The tip seals the plunger of a gastight microlitre syringe and wipes the bore clean. It runs 60 mm each way in a smooth glass bore of 0.73 mm, by hand, and must hold 68.9 bar.

It is fixed on the end of a 0.7 mm steel rod. The rod's last 1.9 mm is reduced to 0.45 mm, with two grooves of 0.35 mm diameter, each 0.4 mm wide, starting 0.4 and 1.1 mm from the end. No sample may touch the rod, and nothing may be glued. At the end of its stroke the tip stops just short of a flat-ended needle tail, so its front should leave little dead space. Water, ethanol, acetone and similar solvents; 10 to 80 °C; no grease. One per syringe, 2,000 a year.

With no grease and no glue allowed, the tip is a closed PTFE cap: slippery, inert, and soft enough to be swaged into the rod's two grooves.

It is 2.4 mm long. A blind 0.45 mm hole takes the 1.9 mm stub and leaves a 0.5 mm floor between steel and sample. The front is flat, to match the needle's tail.

Two lands of 0.76 mm diameter, each 0.3 mm long, press in the 0.73 mm bore. They sit near the two ends, so they guide the tip as well as seal it. Between them the cap is relieved to 0.7 mm; a full-length fit would rub over four times the length.

It is drilled first and then turned to size in one fine pass, with the full rod behind the cut, because PTFE this thin bends away from the tool.

The part in build123d (millimetres):

```python
"""Plunger tip, along z from its flat front; the rod's end sits at z = 0.5.
Only the "tip" row of TURNED is built; the other rows and their sizes belong to other turned parts."""

from math import radians, tan
from build123d import *

BORE = 0.73  # 25 uL in 60 mm
ZERO_X = -1
MOUTH_D = 1.8
MOUTH_L = 0.9
NEEDLE_D = 0.7
HUB_D = 8.6
HUB_L = 4.8
HUB_WALL = 1
HUB_NOSE = 2.7
HUB_BORE = 2.45
HUB_SOCKET = 7.54
NUT_D = 7.4
NUT_L = 4.8
NUT_WALL = 0.6
NUT_HOLE = 2.4
NUT_THREAD, NUT_PITCH, RELIEF, TAP_ROOM = 5, 0.5, 0.9, 0.8
FERRULE_D, FERRULE_L, FERRULE_HOLE = 2.44, 2.54, NEEDLE_D
COLLAR_D, COLLAR_L, COLLAR_HOLE, COLLAR_HEAD_D, COLLAR_HEAD_L = 2.4, 3.2, 0.75, 3.8, 1
TIP_D, TIP_WAIST, TIP_LAND, TIP_L, TIP_HOLE, TIP_FLOOR = 0.76, 0.7, 0.3, 2.4, 0.45, 0.5
ROD_D, STUB_L, WAIST_D, WAIST_L, WAISTS = 0.7, TIP_L - TIP_FLOOR, 0.35, 0.4, (0.4, 1.1)
BUTTON_X, BUTTON_D, BUTTON_T, STEM_D, STEM_L = 90, 7.4, 2.5, 1.8, 4
ROD_L = BUTTON_X - ZERO_X - TIP_FLOOR
NOSE_D, NOSE_L, SPIGOT_D, SPIGOT_L, NOSE_BORE = 11.6, 3.5, 9.9, 3, 8.7
COLLET_R = 4.75
COLLET_CONE = 18
WHEEL_D = 12.8
WHEEL_W = 5
AXLE = 1.5
TYRE_SEAT, RIM_GAP = (4.05, 0.8), (4.75, 1.4)
STOP_Y = 3.7
STOP_STEM = 3
STOP_D = 4.4
STOP_L = 3
STOP_TRAVEL = 2.45
GUIDE_Y = (7, 10.1)
RETAINER_GROOVE = 2.3
RETAINER_T = 0.6
STOP_HEAD = GUIDE_Y[0] + STOP_TRAVEL - STOP_Y
TURNED = {  # half sections as (r, z)
    "hub": [(HUB_BORE / 2, -HUB_NOSE), (NUT_THREAD / 2 - 0.3, -HUB_NOSE), (NUT_THREAD / 2, 0.3 - HUB_NOSE), (NUT_THREAD / 2, -RELIEF), (2.15, -RELIEF), (2.15, 0),
            (HUB_D / 2 - 0.3, 0), (HUB_D / 2, 0.3), (HUB_D / 2, HUB_L), (HUB_SOCKET / 2, HUB_L), (HUB_SOCKET / 2, HUB_WALL), (HUB_BORE / 2, HUB_WALL)],
    "nut": [(NUT_HOLE / 2, 0), (NUT_D / 2 - 0.3, 0), (NUT_D / 2, 0.3), (NUT_D / 2, NUT_L - 0.3), (NUT_D / 2 - 0.3, NUT_L), (NUT_THREAD / 2, NUT_L), (NUT_THREAD / 2, NUT_WALL + TAP_ROOM),
            ((NUT_THREAD - NUT_PITCH) / 2, NUT_WALL + TAP_ROOM), ((NUT_THREAD - NUT_PITCH) / 2, NUT_WALL), (NUT_HOLE / 2, NUT_WALL)],
    "collar": [(COLLAR_HOLE / 2, COLLAR_L), (COLLAR_D / 2, COLLAR_L), (COLLAR_D / 2, COLLAR_HEAD_L), (COLLAR_HEAD_D / 2, COLLAR_HEAD_L), (COLLAR_HEAD_D / 2, 0), (COLLAR_HOLE / 2, 0)],
    "ferrule": [(FERRULE_HOLE / 2, 0.7), ((MOUTH_D - (MOUTH_D - BORE) * 0.7 / MOUTH_L) / 2, 0.7), (MOUTH_D / 2, 0), (FERRULE_D / 2, 0), (FERRULE_D / 2, -FERRULE_L), (FERRULE_HOLE / 2, -FERRULE_L)],
    "tip": [(0, 0), (TIP_WAIST / 2, 0), (TIP_D / 2, 0.1), (TIP_D / 2, 0.1 + TIP_LAND), (TIP_WAIST / 2, 0.2 + TIP_LAND), (TIP_WAIST / 2, TIP_L - 0.2 - TIP_LAND),
            (TIP_D / 2, TIP_L - 0.1 - TIP_LAND), (TIP_D / 2, TIP_L - 0.1), (TIP_WAIST / 2, TIP_L), (TIP_HOLE / 2, TIP_L), (TIP_HOLE / 2, TIP_FLOOR), (0, TIP_FLOOR)],
    "rod": [(0, 0), (TIP_HOLE / 2 - 0.04, 0), (TIP_HOLE / 2, 0.1),
            *[(d / 2, z + dz) for z in WAISTS for d, dz in ((TIP_HOLE, 0), (WAIST_D, 0), (WAIST_D, WAIST_L), (TIP_HOLE, WAIST_L))], (TIP_HOLE / 2, STUB_L), (ROD_D / 2, STUB_L), (ROD_D / 2, ROD_L), (0, ROD_L)],
    "button": [(ROD_D / 2, -STEM_L), (STEM_D / 2, -STEM_L), (STEM_D / 2, 0), (BUTTON_D / 2 - 0.2, 0), (BUTTON_D / 2, 0.2), (BUTTON_D / 2, BUTTON_T),
               (0, BUTTON_T), (0, 0), (ROD_D / 2, 0)],
    "nose": [(COLLET_R - 0.5 * tan(radians(COLLET_CONE)), 0), (NOSE_D / 2 - 0.3, 0), (NOSE_D / 2, 0.3), (NOSE_D / 2, NOSE_L), (SPIGOT_D / 2 + 0.03, NOSE_L),
             (SPIGOT_D / 2 + 0.03, NOSE_L + SPIGOT_L), (NOSE_BORE / 2, NOSE_L + SPIGOT_L), (NOSE_BORE / 2, (COLLET_R - NOSE_BORE / 2) / tan(radians(COLLET_CONE)) - 0.5)],
    "stop": [(0, -1.8), (STOP_STEM / 2 - 0.3, -1.8), (STOP_STEM / 2, -1.5), (STOP_STEM / 2, -0.05), (RETAINER_GROOVE / 2, -0.05), (RETAINER_GROOVE / 2, RETAINER_T),
             (STOP_STEM / 2, RETAINER_T), (STOP_STEM / 2, STOP_HEAD), (STOP_D / 2, STOP_HEAD), (STOP_D / 2, STOP_HEAD + STOP_L - 0.5), (STOP_D / 2 - 0.5, STOP_HEAD + STOP_L), (0, STOP_HEAD + STOP_L)],
    "wheel": [(r, side * z) for side in (1, -1)
              for r, z in [(AXLE / 2, WHEEL_W / 2), (WHEEL_D / 2, WHEEL_W / 2), (WHEEL_D / 2, RIM_GAP[1]), RIM_GAP, (RIM_GAP[0], TYRE_SEAT[1]), TYRE_SEAT][::side]],
}
section = TURNED["tip"]

with BuildPart() as part:
    with BuildSketch(Plane.XZ):
        Polygon(*section, align=None)
    revolve(axis=Axis.Z)

result = part.part
```
